Two swinging blades have to be joined to a drone's motor, and stopped before they can fold into each other. Heights count from the motor's top face.

- Motor: 19.95 mm centring spigot, 2 mm high, with a round shaft head on top of it, 18 mm across and 2 mm high; M4 threads at (±10, ±17.5) mm.
- Blade pivots at ±40 mm on the long axis. Each blade has a round root, 34 mm across and 13 mm thick. From the pivot outward its flanks run straight and narrow evenly from 34 to 32.4 mm over 18 mm.
- It turns on a 12 mm steel sleeve, 17.5 mm long, clamped by an M8 screw under a flat strap. The strap's underside is at 25.5 mm and must rest on the sleeves alone.
- Swing: 92° each way, with a firm stop.
- Each blade pulls outward with 3.8 kN; thrust is 265 N in all.
- Rain and spray.
- 1,800 pieces a year.

Outward pull is the main load. I mill the hub from 6061-T6 bar: a plate 10 mm thick and 28 mm wide, 108 mm long, widened to 45 mm in the middle for the motor screws. A 20 mm bore centres it on the spigot.

Each sleeve sits 2 mm deep in a 12 mm counterbore, so the pull goes from sleeve to hub and not through the M8 thread below. Thrust tips each blade upward, which relieves the strap and loads the hub, so I let the hub take the whole pull. Beside the pivot some 190 mm² of it is left, where 3.8 kN makes 20 MPa, plus some bending.

The stop costs no extra piece. A centre block, 46.2 x 24 mm, stands between the blades, and its corners stop the flanks of their roots. It ends at 25.1 mm, 0.4 mm under the strap, so that the strap clamps the sleeves and not the block.

The block's length allows for the flanks' taper of 2.5° a side. At 45.3 mm, which would suit parallel flanks, the blades would swing on to about 94.6°, where their tips, 417 mm from the pivots, overlap as seen from above. At 46.2 mm the corners stop them at 92°. The round roots leave only 46 mm between them, so I hollow the block's ends to a radius of 100 mm. In the middle it is 45.3 mm long, and clears each root by 0.35 mm.

CAD program (FreeCAD, mm):

```python
"""Propeller hub."""

import math
import FreeCAD as App
import Part
from FreeCAD import Vector

CLEAR = {3: 3.4, 4: 4.5, 5: 5.5, 6: 6.6}
HUB_BAR = (28, 10)
HUB_BORE = 20
HUB_BLOCK_W = 24
HUB_GAP = 15.5
PIVOT_THREAD, PIVOT_D, PIVOT_SEAT = 8, 12, 2    # each blade turns on a sleeve that sits so deep in the hub and takes the pull off the thread
STRAP_RELIEF = 0.4                  # the strap is clamped on the two sleeves alone, clear of the centre block
HUB_SCREWS = [(x, y) for x in (-10, 10) for y in (-17.5, 17.5)]
PIVOT_X, BLADE_SWING = 40, 92
BLADE_ROOT_D = 34
BLADE_CUFF, CUFF_TAPER = 18, 0.8    # the root's flanks draw in so much a side over the cuff's length
BLOCK_HOLLOW_R, ROOT_GAP = 100, 0.35        # the centre block's ends are hollowed, to clear the round roots by this gap


def sin(degrees):
    return math.sin(math.radians(degrees))


def cos(degrees):
    return math.cos(math.radians(degrees))


def rounded(size, height):
    """A block of (width, length, corner radius), centred on the z axis."""
    width, length, radius = size
    block = Part.makeBox(width, length, height, Vector(-width / 2, -length / 2, 0))
    return block.makeFillet(radius, [e for e in block.Edges if e.BoundBox.ZLength > height / 2])


PIVOTS = [(PIVOT_X, 0), (-PIVOT_X, 0)]


def hub_bar():
    r = HUB_BAR[0] / 2
    slot = Part.Wire([
        Part.LineSegment(Vector(-PIVOT_X, -r, 0), Vector(PIVOT_X, -r, 0)).toShape(),
        Part.Arc(Vector(PIVOT_X, -r, 0), Vector(PIVOT_X + r, 0, 0), Vector(PIVOT_X, r, 0)).toShape(),
        Part.LineSegment(Vector(PIVOT_X, r, 0), Vector(-PIVOT_X, r, 0)).toShape(),
        Part.Arc(Vector(-PIVOT_X, r, 0), Vector(-PIVOT_X - r, 0, 0), Vector(-PIVOT_X, -r, 0)).toShape(),
    ])
    bar = Part.Face(slot).extrude(Vector(0, 0, HUB_BAR[1]))
    width, length = 2 * HUB_SCREWS[-1][0] + 10, 2 * HUB_SCREWS[-1][1] + 10
    bar = bar.fuse(rounded((width, length, 4), HUB_BAR[1])).removeSplitter()
    inner = [e for e in bar.Edges
             if e.BoundBox.ZLength > HUB_BAR[1] / 2
             and abs(abs(e.CenterOfMass.x) - width / 2) < 0.01
             and abs(abs(e.CenterOfMass.y) - r) < 0.01]
    return bar.makeFillet(4.2, inner)


def hub_block():
    """The centre block, whose corners stop the blades by their tapered flanks."""
    corner, taper = 2, math.degrees(math.atan2(CUFF_TAPER, BLADE_CUFF))
    stop = BLADE_SWING - taper      # the angle of the flank itself, with the blade at its stop
    half = PIVOT_X + corner - (BLADE_ROOT_D / 2 * cos(taper) + corner - (HUB_BLOCK_W / 2 - corner) * cos(stop)) / sin(stop)
    hollow_x = PIVOT_X - BLADE_ROOT_D / 2 - ROOT_GAP + BLOCK_HOLLOW_R
    block = rounded((2 * half, HUB_BLOCK_W, corner), HUB_BAR[1] + HUB_GAP - STRAP_RELIEF)
    hollow = Part.makeCylinder(BLOCK_HOLLOW_R, 60, Vector(hollow_x, 0, -30))
    for angle in (0, 180):
        block = block.cut(hollow.rotated(Vector(0, 0, 0), Vector(0, 0, 1), angle))
    return block


hub = hub_bar().fuse(hub_block()).removeSplitter()
for diameter, places in ((HUB_BORE, [(0, 0)]), (CLEAR[4], HUB_SCREWS), (PIVOT_THREAD, PIVOTS)):
    for x, y in places:
        hub = hub.cut(Part.makeCylinder(diameter / 2, 60, Vector(x, y, -30)))
for x, y in PIVOTS:
    hub = hub.cut(Part.makeCylinder(PIVOT_D / 2, PIVOT_SEAT, Vector(x, y, HUB_BAR[1] - PIVOT_SEAT)))

result = hub.removeSplitter()
Part.show(result)
```
